Please design the plate that carries one wheel's drive on top of a field cart's frame. x = 0 lies under the jackshaft; y counts from the cart's middle.

It sits on two slotted rails, 25.4 mm wide, centred at y 395.95 and 569.05, and slides along them to tension the chain; M6 nuts run in their slots. Three upright cheeks, 12 mm thick, stand at y 316, 383 and 582, each with two tabs 30 mm wide and 11.5 mm deep at x ±45. The chain, 13.5 mm wide, drops through at y 433, between x -22 and +67. On the cart's other side the arrangement is mirrored.

The chain loads the cheeks at y 383 and 582 with 476 and 160 N, mostly downward. A 2 kg motor hangs from the third and twists it, either way, with up to 15.6 N m. With the drive fully aft, the deck leaves room outward from y 292 and forward from x -103. Damp, gritty; two a year.

The loaded cheeks stand over the edges of the two rails, so the chain's pull goes almost straight down into the frame. What is left for the plate is to hold things square, carry a 2 kg motor and take its torque. The torque pushes one of the third cheek's tabs down and pulls the other up with 15.6 / 0.09 = 173 N, 67 mm from the nearer rail. On half the plate's width less a slot, 71 mm, that makes about 7 N/mm² in bending, where birch plywood bears 30 or more. 12 mm plywood does all that cheaply. It is laser-cut and varnished.

The plate is 203.2 x 304.8 mm, from y 295.2 to 600. Slots of 30.4 x 12.4 mm take the tabs with 0.4 mm for glue. The tabs are shorter than the plate is thick, so they stay clear of the rails.

The chain's window is 160 x 24 mm, about 5 mm wider than the chain on each side. It is longer than one side needs because it is symmetrical about x = 0: turned half round, the same plate serves the mirrored drive.

Four plain 6.6 mm holes at x ±80 are enough for the screws, as the nuts slide in the rails.

The model, in OpenSCAD:

```openscad
// Drive base. x = 0 lies under the jackshaft; y counts from the cart's middle.

$fn = 96;

INCH = 25.4;
THICK_PLATE = 6.35;
THICK_PLY = 12;
CLEAR_M6 = 6.6;  // clearance hole
DRIVE_HUB_W = 135;
DISC_FACE = 52.2;
TRACK = 965;
BAR = INCH;
HALF = BAR / 2;
FORK_HALF = DRIVE_HUB_W / 2 + THICK_PLATE + HALF;
OUTER_Y = TRACK / 2 + FORK_HALF;
INNER_Y = TRACK / 2 - FORK_HALF;
TOOTH_W = 5.5;
BASE_W = 8 * INCH;
BASE_L = 12 * INCH;
BASE_OUT = 600;
BASE_SCREW_X = 80;
TAB_W = 30;
TAB_X = 45;
TAB_PLAY = 0.4;
OUTER_CHEEK_Y = 582;
INNER_CHEEK_Y = 383;
MOTOR_CHEEK_Y = 316;
WINDOW = [160, 24];
CHAIN_Y = TRACK / 2 - DISC_FACE + TOOTH_W / 2;

module rounded_rectangle(size, r) {
    offset(r) offset(delta = -r) square(size, center = true);
}

module base() {
    linear_extrude(THICK_PLY) difference() {
        translate([0, BASE_OUT - BASE_L / 2])
            rounded_rectangle([BASE_W, BASE_L], 2);
        translate([0, CHAIN_Y])
            rounded_rectangle(WINDOW, 6);
        for (x = [-TAB_X, TAB_X], y = [OUTER_CHEEK_Y, INNER_CHEEK_Y, MOTOR_CHEEK_Y])
            translate([x, y])
                square([TAB_W + TAB_PLAY, THICK_PLY + TAB_PLAY], center = true);
        for (x = [-BASE_SCREW_X, BASE_SCREW_X], y = [INNER_Y, OUTER_Y])
            translate([x, y])
                circle(d = CLEAR_M6);
    }
}

base();
```
